At each end of a greenhouse gantry, a horizontal beam joins two legs below to two posts above. Measured along the beam from its middle, the legs stand at ±190 mm and the posts at ±125 mm; all four are 50 x 50 mm square aluminium tube, welded on. A gusset outside each post runs along the beam's top from 150 to 220 mm. Separate 3 mm plates will close the ends, and the closed beam may be up to 500 mm long. In a hard stop one post presses down with about 1.1 kN. The air is humid and the machine is hosed down; 20 beams are needed a year.

Posts and legs are only 65 mm apart, so bending is small: 1.1 kN x 65 mm = 72 N m. Welding decides the section. I use rectangular 6061 tube, 75 wide, 50 high and 3 thick, which matches the aluminium legs. A 50 mm post on a 75 mm face leaves 12.5 mm on either side for a fillet weld. Laid flat, the tube has a section modulus of about 11,700 mm³, so the stress is 6 MPa, far below what even weld-softened 6061 carries.

It's sawn square to 444 mm. That reaches 222 mm from the middle, just past the gussets' toes at 220. The end plates make it a closed box, where condensation would collect, so a 6 mm drain hole goes through the bottom wall at mid-length, clear of both legs.

The model, in CadQuery:

```python
"""Frame beam, along z with y up; the origin is its middle."""

import cadquery as cq

LEG_WALL = 3
BEAM_W = 75
BEAM_H = 50
BEAM_L = 450
CAP_T = 3
DRAIN = 6

length = BEAM_L - 2 * CAP_T

beam = (
    cq.Workplane("XY", origin=(0, 0, -length / 2))
    .rect(BEAM_W, BEAM_H)
    .rect(BEAM_W - 2 * LEG_WALL, BEAM_H - 2 * LEG_WALL)
    .extrude(length)
)

# XZ faces -y, so the drain is extruded backwards, up through the lower wall
drain = (
    cq.Workplane("XZ", origin=(0, -BEAM_H / 2, 0))
    .circle(DRAIN / 2)
    .extrude(-LEG_WALL)
)

result = beam.cut(drain)
```
